On the finger shaft of an electric hand, the middle finger's hub and a toothed sector must stay 5.7 mm apart. This part keeps them there.

The shaft is a hexagon at this place, 7.96 mm across flats and 9.2 mm across corners. Both neighbours have hexagonal holes 8 mm across flats. Finger hub and sector hub are 13 and 15 mm across, with flat faces. Beside the gap a link's eye is carried round with the sector, and it comes within 6.5 mm of the shaft's axis.

All three pieces turn together, so nothing rubs and no torque passes through. The only load is light end pressure at assembly and from knocks on the finger's side. Thirty a year will do.

Since the hexagon already drives both neighbours, this can be a plain round ring and needs no broached hole. It is turned from 6061 bar, light and ample for end pressure alone.

The length is 5.7 mm, the gap itself. The bore is reamed to 9.5 mm. That slips over the shaft's corners with 0.15 mm to spare on each side, and it is also wider than the 9.24 mm corners of the neighbours' holes, so the whole end face bears on metal.

Outside it measures 11.5 mm. This gives a 1 mm wall and leaves 0.75 mm to the link's eye. Small 0.2 mm chamfers take off the burr without using up the narrow end faces.

The part in FreeCAD (millimetres):

```python
"""Middle spacer."""

import FreeCAD as App
import Part
from FreeCAD import Vector

MIDDLE_Z = -0.1
SECTOR_Z = 10.5
LEVER_HUB = 4.9
MIDDLE_SPACER = (11.5, 9.5, SECTOR_Z - MIDDLE_Z - LEVER_HUB)  # outside diameter, bore diameter, length

outside, bore, length = MIDDLE_SPACER
spacer = Part.makeCylinder(outside / 2, length).cut(Part.makeCylinder(bore / 2, length))

# every proud corner chamfered
rims = [e for e in spacer.Edges if isinstance(e.Curve, Part.Circle)]
spacer = spacer.makeChamfer(0.2, rims)

result = spacer
Part.show(result)
```
